Payloads of up to 6 kg hang from a mount under a drone's 3 mm aluminium belly plate. That plate is too thin to hold threads, so we need a piece on top of it that does, and that spreads the load.

From the mount's centre, the belly plate has M4 clearance holes at the corners of two squares. The mount's square is 38 mm a side. The outer one, 82 mm a side, is for fixing your piece. Stainless screws with medium thread lock come from below and reach about 4.5 mm past the plate at the mount and 5 mm at the outer square.

A battery sled slides 5.5 mm above the plate, and nothing may touch it. Its screw heads hang 2.2 mm lower and run along two lines, 60 mm either side of the mount's centre. A hard landing pulls the payload down with about 580 N. One a drone, 100 a year.

Under 5.5 mm of headroom, one threaded plate replaces four loose nuts that nobody could reach under the sled.

It is 304 stainless, 4.76 mm thick, laser-cut and tapped. That gives the M4 screws about six turns and leaves 0.7 mm below the sled; the outer screws stand only 0.2 mm proud. Steel threads also wear less under repeated tightening than aluminium ones, but stainless screws can seize in stainless threads. So they are turned in slowly by hand, with fresh thread lock each time: it lubricates while wet, and once set it keeps them from shaking loose. Each mount screw carries 580 / 4 = 145 N on landing, which is little for M4.

Steel is heavy, so the outline keeps only what joins the holes. It has four arms to the outer square and sides drawn in to 26 mm from the centre. A 34 mm hole in the middle saves another 34 g. About 8 mm of metal remains between that hole and the mount's threads. The arms end 48 mm to either side of the centre, so the sled's screw heads, 7.6 mm wide, pass 60 - 3.8 - 48 = 8.2 mm beside them.

CAD program (CadQuery, mm):

```python
"""Nut plate."""

import cadquery as cq

BELLY_SQUARE, NUT_PLATE_T = 82, 4.76
MOUNT_SCREW = 19


def four(x, y):
    return [(x, y), (-x, y), (-x, -y), (x, -y)]


def at_arm_shoulder(edge):
    """True for the upright edges where the arms meet their square tips."""
    c = edge.Center()
    return abs(abs(c.x) + abs(c.y) - (2 * a - 12)) < 5


a, b = BELLY_SQUARE / 2 + 7, MOUNT_SCREW + 7
side = [(a, 12 - a), (b, 6 - b), (b, b - 6), (a, a - 12), (a, a)]
corners = [(x * c - y * s, x * s + y * c) for c, s in ((1, 0), (0, 1), (-1, 0), (0, -1)) for x, y in side]

plate = cq.Workplane("XY").polyline(corners).close().extrude(NUT_PLATE_T)
plate = plate.edges("|Z").filter(at_arm_shoulder).fillet(3)
plate = plate.edges("|Z").filter(lambda e: not at_arm_shoulder(e)).fillet(6)
plate = (
    plate.faces(">Z")
    .workplane(origin=(0, 0, NUT_PLATE_T))
    .pushPoints(four(BELLY_SQUARE / 2, BELLY_SQUARE / 2) + four(MOUNT_SCREW, MOUNT_SCREW))
    .hole(4)
    .faces(">Z")
    .workplane(origin=(0, 0, NUT_PLATE_T))
    .hole(34)
)

result = plate
```
